This plate closes the top of a six-armed drone's hub, which needs 1,500 a year. From the hub's centre, arms leave every 60 degrees, starting at the side. Each bolts up through two 5 mm wide blocks, with M2.5 screws 11.5 mm either side of the arm's axis, 66 and 86 mm out on the two side arms, 104 and 124 mm on the four corner arms. The plate must stop 10 mm inside the hinge axes, at 103 and 141 mm. Thrust of 20 N per arm loads it in its plane with up to 175 N per hinge. Motor leads rise between the blocks, 25 mm straps hold a battery, and a controller with M3 screws on a 30.5 mm square sits 103.5 mm ahead of centre. A 1.5 mm hex key must reach screws below, on 25 mm squares centred at (±67, ±65) mm. A screwdriver must reach four pairs of rail screws below, 14 mm apart across the hub, centred 35 mm either side of its middle, 36 and 110 mm ahead of centre.

The load lies mostly in the plane, so a thin sheet will do: 1.5 mm phenolic laminate, routed in one outline with all its openings. It measures 180 × 245 mm, with bowed sides and four cut corners. Its edge stays 13 mm inside every hinge axis.

A 20 × 14 mm window between each pair of blocks passes the leads. Slots 26.5 mm long take the straps, and 3.2 mm holes take the controller's screws. Diagonal slots 2.5 mm wide over each leg let the hex key through, and four slots of 19 × 6 mm the screwdriver. Most of the remaining openings remove weight.

The corner windows cost strength. Centred 113.5 mm from the hub's centre, they would leave a rim 4.5 mm wide at the plate's edge, which I estimate would reach the laminate's 50 MPa at about 19 N of thrust, just short of the 20 N asked. So they sit 2 mm further inward, at 111.5 mm, still 5.9 mm clear of the nearest slot. The rim is then 6.5 mm wide and, even if its strength grows only with its width, holds 19 × 6.5 / 4.5 = 27 N. It stays the first place to test.

CAD program (FreeCAD, mm):

```python
"""Top plate."""

import math
import FreeCAD as App
import Part
from FreeCAD import Vector

SCREW_HOLE = 2.7
BOARD_HOLE = 3.2  # ISO 273 clearance for the M3 screws of the buyer's boards
LEG_X = 67
LEG_Y = 65
HUB_W = 180
HUB_L = 245
TOP_T = 1.5
HUB_BOW, HUB_CORNER_R = 520, 12
SIDE_PIVOT, CORNER_PIVOT, PIVOT_OUT = 103, 141, 13  # from the centre; beyond the plate's edge
CUT_R, SLOT_W, WIDE_SLOT_W = 1.5, 2.5, 3
HINGE_WINDOW, SIDE_WINDOW_AT, CORNER_WINDOW_AT = (20, 14), 73, 111.5  # the corner windows leave a 6.5 mm rim
CROSS_SLOT = (14, 23.5)  # the diagonal slots round the centre: from, to along x and y
ARROW_L, ARROW_W, ARROW_BARB, ARROW_TIP = 15, 3, 6.5, -111.5
STACK, STACK_Y = 30.5, -103.5  # 30.5 mm M3 flight controller pattern
LEG_STAR = (16, 7.5)  # the diagonal slots over each leg: radius, length
TOP_HOLE, TOP_TIE_HOLE, TOP_TIE_AT = 19, 4.5, (28, 43)
TOP_GABLE_W, TOP_GABLE_TIP, TOP_GABLE_EAVE, TOP_GABLE_ENDS = 32, 15, 30.5, (42.5, -49.5)
TOP_SIDE_WINDOW, TOP_SIDE_WINDOW_R = (24, 51, 24.5), 7  # from x, to x, width
STRAP_X, STRAP_PITCH, STRAP_Y, STRAP_WINDOW = 54.5, 7, (19.5, 46), (78, 7)
TOP_LONG_SLOTS = [(40, 19, 87.5), (47, 19, 82)]  # x, from y, to y
TOP_SLOT_PITCH, TOP_REAR_Y, TOP_FRONT_Y = 8.3, 87.5, -58
TOP_REAR_SLOTS, TOP_FRONT_SLOTS = (57, 66, 76, 85), (101, 109, 100, 90)  # lengths
LEG_ACCESS_D, HANGER_ACCESS = 13, (19, 6)
BLOCK_PITCH = 23
BLOCK_SCREWS = (-37, -17)
RAIL_PITCH = 70
HANGER_Y = (-110, -36)
CUT_Z, CUT_H = -1, TOP_T + 2  # the cutters stand out of both faces


def sin(degrees):
    return math.sin(math.radians(degrees))


def cos(degrees):
    return math.cos(math.radians(degrees))


def turned(x, y, degrees):
    return x * cos(degrees) - y * sin(degrees), x * sin(degrees) + y * cos(degrees)


BOTH = (1, -1)
ARMS = range(6)
SIDE_ARMS = (0, 3)
PIVOTS = [SIDE_PIVOT if k in SIDE_ARMS else CORNER_PIVOT for k in ARMS]
BLOCK_HOLES = [turned(PIVOTS[k] + x, s * BLOCK_PITCH / 2, 60 * k) for k in ARMS for s in BOTH for x in BLOCK_SCREWS]
LEGS = [(i, j) for i in BOTH for j in BOTH]


def upright(solid):
    """The edges along z."""
    return [e for e in solid.Edges if e.BoundBox.ZLength > TOP_T / 2]


def prism(*runs):
    """A cutter from its outline: two points make a line, three an arc."""
    edges = []
    for run in runs:
        points = [Vector(x, y, CUT_Z) for x, y in run]
        curve = Part.Arc(*points) if len(points) == 3 else Part.LineSegment(*points)
        edges.append(curve.toShape())
    return Part.Face(Part.Wire(edges)).extrude(Vector(0, 0, CUT_H))


def hole(x, y, diameter):
    return Part.makeCylinder(diameter / 2, CUT_H, Vector(x, y, CUT_Z))


def slot(start, end, width):
    """A slot between the centres of its round ends."""
    (x1, y1), (x2, y2) = start, end
    length = math.hypot(x2 - x1, y2 - y1)
    dx, dy = (x2 - x1) / length * width / 2, (y2 - y1) / length * width / 2
    return prism(
        [(x1 + dy, y1 - dx), (x2 + dy, y2 - dx)],
        [(x2 + dy, y2 - dx), (x2 + dx, y2 + dy), (x2 - dy, y2 + dx)],
        [(x2 - dy, y2 + dx), (x1 - dy, y1 + dx)],
        [(x1 - dy, y1 + dx), (x1 - dx, y1 - dy), (x1 + dy, y1 - dx)],
    )


def slot_overall(x, y, length, width, angle=0):
    """A slot from its middle and overall length."""
    dx, dy = turned((length - width) / 2, 0, angle)
    return slot((x - dx, y - dy), (x + dx, y + dy), width)


def rounded(points, radius):
    """A polygon with round corners."""
    solid = prism(*zip(points, points[1:] + points[:1]))
    return solid.makeFillet(radius, upright(solid))


def window(x, y, length, width, angle=0):
    """A rectangle with round corners, turned about the plate's centre."""
    corners = [(-1, -1), (1, -1), (1, 1), (-1, 1)]
    return rounded([turned(x + i * length / 2, y + j * width / 2, angle) for i, j in corners], CUT_R)


def gable(tip, eave, end, width, radius=CUT_R):
    """A window on the y axis, pointed toward the centre."""
    half = width / 2
    return rounded([(0, tip), (half, eave), (half, end), (-half, end), (-half, eave)], radius)


def nose_arrow():
    r = ARROW_W / 2
    d = r * cos(45)
    tail, barb_y, notch = ARROW_TIP + ARROW_L, ARROW_TIP + ARROW_BARB, ARROW_TIP + r + 2 * d
    return prism(
        [(-d, ARROW_TIP - d), (0, ARROW_TIP - r), (d, ARROW_TIP - d)],
        [(d, ARROW_TIP - d), (ARROW_BARB + d, barb_y - d)],
        [(ARROW_BARB + d, barb_y - d), (ARROW_BARB + d, barb_y + d), (ARROW_BARB - d, barb_y + d)],
        [(ARROW_BARB - d, barb_y + d), (r, notch)],
        [(r, notch), (r, tail)],
        [(r, tail), (0, tail + r), (-r, tail)],
        [(-r, tail), (-r, notch)],
        [(-r, notch), (-ARROW_BARB + d, barb_y + d)],
        [(-ARROW_BARB + d, barb_y + d), (-ARROW_BARB - d, barb_y + d), (-ARROW_BARB - d, barb_y - d)],
        [(-ARROW_BARB - d, barb_y - d), (-d, ARROW_TIP - d)],
    )


def hub_blank():
    """The bowed outline with the hinge holes and windows, the diagonal slots round the centre and the nose arrow."""
    blank = Part.makeBox(2 * HUB_L, 2 * HUB_L, TOP_T, Vector(-HUB_L, -HUB_L, 0))
    for x, y in [(s * (HUB_BOW - HUB_W / 2), 0) for s in BOTH] + [(0, s * (HUB_BOW - HUB_L / 2)) for s in BOTH]:
        blank = blank.common(hole(x, y, 2 * HUB_BOW))
    reach = CORNER_PIVOT - PIVOT_OUT
    for angle in (60, 120):
        band = Part.makeBox(2 * reach, 2 * HUB_L, CUT_H, Vector(-reach, -HUB_L, CUT_Z))
        band.rotate(Vector(0, 0, 0), Vector(0, 0, 1), angle)
        blank = blank.common(band)
    blank = blank.removeSplitter()
    corners = [e for e in upright(blank) if abs(e.CenterOfMass.x) > 1 and abs(e.CenterOfMass.y) > 1]
    blank = blank.makeFillet(HUB_CORNER_R, corners)
    cuts = [hole(x, y, SCREW_HOLE) for x, y in BLOCK_HOLES]
    for k in ARMS:
        cuts.append(window(SIDE_WINDOW_AT if k in SIDE_ARMS else CORNER_WINDOW_AT, 0, *HINGE_WINDOW, 60 * k))
    start, end = CROSS_SLOT
    for i, j in LEGS:
        cuts.append(slot((i * start, j * start), (i * end, j * end), BOARD_HOLE))
    cuts.append(nose_arrow())
    return blank.cut(cuts)


inner, outer, width = TOP_SIDE_WINDOW
side_window = Part.makeBox(outer - inner, width, CUT_H, Vector(inner, -width / 2, CUT_Z))
side_window = side_window.makeFillet(
    TOP_SIDE_WINDOW_R, [e for e in upright(side_window) if e.CenterOfMass.x < inner + 0.01]
)
side_window = side_window.makeFillet(CUT_R, [e for e in upright(side_window) if e.CenterOfMass.x > outer - 0.01])

side = [side_window]
for x, start, end in TOP_LONG_SLOTS:
    side.append(slot_overall(x, (start + end) / 2, end - start, SLOT_W, 90))
for s in BOTH:
    y, length = s * sum(STRAP_Y) / 2, STRAP_Y[1] - STRAP_Y[0]
    for n in range(3):
        side.append(slot_overall(STRAP_X + n * STRAP_PITCH, y, length, SLOT_W, 90))
    side.append(window(STRAP_WINDOW[0], y, STRAP_WINDOW[1], length))
    side.append(hole(TOP_TIE_AT[0], s * TOP_TIE_AT[1], TOP_TIE_HOLE))
    side.append(hole(LEG_X, s * LEG_Y, LEG_ACCESS_D))
    for angle in (45, 135, 225, 315):
        dx, dy = turned(LEG_STAR[0], 0, angle)
        side.append(slot_overall(LEG_X + dx, s * LEG_Y + dy, LEG_STAR[1], SLOT_W, angle))
    side.append(hole(STACK / 2, STACK_Y + s * STACK / 2, BOARD_HOLE))
for y in HANGER_Y:
    side.append(slot_overall(RAIL_PITCH / 2, y, *HANGER_ACCESS))

cuts = side + [c.mirror(Vector(0, 0, 0), Vector(1, 0, 0)) for c in side]
cuts.append(hole(0, 0, TOP_HOLE))
for s, end in zip(BOTH, TOP_GABLE_ENDS):
    cuts.append(gable(s * TOP_GABLE_TIP, s * TOP_GABLE_EAVE, end, TOP_GABLE_W))
for s, first, lengths in zip(BOTH, (TOP_REAR_Y, TOP_FRONT_Y), (TOP_REAR_SLOTS, TOP_FRONT_SLOTS)):
    for n, length in enumerate(lengths):
        cuts.append(slot_overall(0, first + s * n * TOP_SLOT_PITCH, length, WIDE_SLOT_W))
plate = hub_blank().cut(cuts).removeSplitter()

result = plate
Part.show(result)
```
